- Lid of a small gear case that turns a sweeping brush; also carries motor and drive on the robot's chassis.
- Datum: motor axis; z 0 is the case rim and the tops of the chassis bosses. Brush axis at x −39.
- Case rim: radius 14 round the motor axis, 15.2 round the brush axis, joined by tangents.
- Motor above: 32 diameter, pilot 6.2 × 1.5, M2 threads at y ±8.5. Its shaft, 6 long from the face, must reach z −3.9.
- Acetal brush shaft: journal 6 diameter, z −2.6 to 0; 150 rpm, 0.2 N m when jammed, 17 N at its gear.
- Gear pins, 2 diameter: x −12 ending at z 0.8, x −24 ending at −0.2. Gear hubs end at −1.8 and −4.8, in recesses 5.1 wide; the first gear, at x −12, is 18.7 across.
- First gear's face at −0.3, with a moulding stub up to 0.3 high at radius 5; the gear can rise by 0.2.
- Screw points: case (−18, ±11.4), tapping screws 2.2; chassis (−27, ±18.6), (19.6, 0), tapping screws 2.6.
- 200,000 yearly.

This lid has to hold four shafts in line, so all their seats belong in one moulding. PA6 suits it because the acetal journal can run straight in it, without a bush.

The plate is 1.8 mm thick. The motor's shaft allows at most 2.1 mm between its face and the rim plane, and the pilot still finds a 6.3 mm hole.

The brush bearing is a boss 2.4 mm deep with a 6.2 mm bore. Even if it took all 17 N, pressure would be below 2 MPa. Two more bosses reach down to the gear hubs, leave 0.2 mm of end play, and hold the pins' free ends in 2.05 mm bores.

A shallow ring groove, 0.3 mm deep, gives the first gear's stub room to turn. Three ears bring the load to the chassis bosses outside the case, and two holes inside the plate's outline take the case screws.

The model, in FreeCAD:

```python
"""Side plate. The motor's axis is z; the case rim, z 0 in the brief, is at z 11.6 here."""

import math
import FreeCAD as App
import Part
from FreeCAD import Vector

DRAFT = 1.0
THIN = 1.8
LEAD_IN = 0.3
CLEAR = 2.9
SMALL_CLEAR = 2.5
SIDES = (1, -1)  # the two signs of a mirrored pair
FIRST, SECOND = (0.5, 12, 36), (0.5, 12, 36)
SIDE_TRAIN = (FIRST, SECOND, (0.5, 12, 48))
GEAR_WIDTHS = {"first": (2.5, 3.2)}  # wheel, pinion
GEAR_RECESSES, PIN_BOSS_D = {"first": (1.5, 0)}, 4.5  # at those two ends, for longer seats of the pins
PIN_D, END_PLAY = 2, 0.2
GATE_TRACK = (5, 2.4, 0.3)  # radius, width and depth of the groove in which the stub of a first gear's gate runs


def shafts(train):
    """Places of a train's shafts along -x, from the motor's."""
    places = [0]
    for module, pinion, wheel in train:
        places.append(places[-1] - module * (pinion + wheel) / 2)
    return places


SIDE_DEPTH = 11.6
SIDE_ENDS = (14, 15.2)
SIDE_PIN = 12
SIDE_GEARS = (("first", 5.6, 0.4), ("first", 2.6, -0.6))
SIDE_SCREWS = [(-18, 11.4), (-18, -11.4)]
SIDE_EARS = [(-27, 18.6), (-27, -18.6), (19.6, 0)]
SIDE_MOTOR = dict(boss=(6.2, 1.5), screws=8.5, thread=2)  # 500 can


def tan(degrees):
    return math.tan(math.radians(degrees))


def teardrop(ends, length, z, inset=0):
    """Two circles, at the origin and at -length, and their tangents."""
    a, b = ends[0] - inset, ends[1] - inset
    angle = math.acos((b - a) / length)
    c, s = math.cos(angle), math.sin(angle)
    a_low, a_high = Vector(a * c, -a * s, z), Vector(a * c, a * s, z)
    b_low, b_high = Vector(b * c - length, -b * s, z), Vector(b * c - length, b * s, z)
    return Part.Wire([
        Part.Arc(a_low, Vector(a, 0, z), a_high).toShape(),
        Part.LineSegment(a_high, b_high).toShape(),
        Part.Arc(b_high, Vector(-length - b, 0, z), b_low).toShape(),
        Part.LineSegment(b_low, a_low).toShape(),
    ])


def prism(ends, length, z0, z1, inset=0):
    """A teardrop from z0 to z1; it narrows by the draft on its way."""
    narrowed = inset + abs(z1 - z0) * tan(DRAFT)
    return Part.makeLoft([teardrop(ends, length, z0, inset), teardrop(ends, length, z1, narrowed)], True, True)


def disc(d, z0, z1, at=(0, 0), draft=DRAFT):
    """A round boss or hole from z0 to z1; a negative draft widens it."""
    height = abs(z1 - z0)
    base, way = Vector(at[0], at[1], z0), Vector(0, 0, math.copysign(1, z1 - z0))
    if draft:
        return Part.makeCone(d / 2, d / 2 - height * tan(draft), height, base, way)
    return Part.makeCylinder(d / 2, height, base, way)


def hole(d, z0, z1, at=(0, 0)):
    """A hole with a lead-in at its mouth, z0."""
    edge = math.copysign(LEAD_IN, z1 - z0)
    return disc(d, z0, z1, at, 0).fuse(disc(d + 2 * LEAD_IN, z0, z0 + edge, at, 45))


def span(train):
    return -shafts(train)[-1]


def thrust_face(name, foot):
    """Where the boss of the cover ends, a gear's end play away from it; its wheel lies toward the cover here."""
    return foot + sum(GEAR_WIDTHS[name]) - GEAR_RECESSES[name][0] + END_PLAY


def gate_track(train, face, way):
    r, width, depth = GATE_TRACK
    at, end = (shafts(train)[1], 0), face + way * depth
    return disc(2 * r + width, face, end, at, 30).cut(disc(2 * r - width, face, end, at, -30))


SIDE_OUT = (-span(SIDE_TRAIN), 0)
SIDE_PLATE_TOP = SIDE_DEPTH + THIN

# The flat cover of the gear case, with its ears
plate = prism(SIDE_ENDS, span(SIDE_TRAIN), SIDE_DEPTH, SIDE_PLATE_TOP, 0.15)
pads, pockets = [], []
for x, y in SIDE_EARS:
    ear = prism((3.5, 3.5), abs(y or x) / 2, SIDE_DEPTH, SIDE_PLATE_TOP)
    ear.rotate(Vector(0, 0, 0), Vector(0, 0, 1), math.copysign(90, y) if y else 0)
    ear.translate(Vector(x, y, 0))
    pads.append(ear)
    pockets.append(disc(CLEAR, SIDE_DEPTH, SIDE_PLATE_TOP, (x, y), 0))
for spot in SIDE_SCREWS:
    pockets.append(disc(SMALL_CLEAR, SIDE_DEPTH, SIDE_PLATE_TOP, spot, 0))

# The bosses that take the pins' other ends
for x, (name, foot, pin_foot) in zip(shafts(SIDE_TRAIN)[1:], SIDE_GEARS):
    face = thrust_face(name, foot)
    pads.append(disc(PIN_BOSS_D, SIDE_DEPTH, face, (x, 0)))
    pockets.append(hole(PIN_D + 0.05, face, pin_foot + SIDE_PIN + 0.1, (x, 0)))

# The motor's seat
pockets.append(hole(SIDE_MOTOR["boss"][0] + 0.1, SIDE_PLATE_TOP, SIDE_DEPTH))
for s in SIDES:
    pockets.append(disc(SIDE_MOTOR["thread"] + 0.3, SIDE_PLATE_TOP, SIDE_DEPTH, (0, s * SIDE_MOTOR["screws"]), 0))

pads.append(disc(9.6, SIDE_DEPTH, 9.2, SIDE_OUT))
pockets.append(hole(6.2, 9.2, SIDE_DEPTH + 0.3, SIDE_OUT))
pockets.append(gate_track(SIDE_TRAIN, SIDE_DEPTH, 1))

plate = plate.multiFuse(pads).removeSplitter()
for pocket in pockets:
    plate = plate.cut(pocket)

result = plate.removeSplitter()
Part.show(result)
```
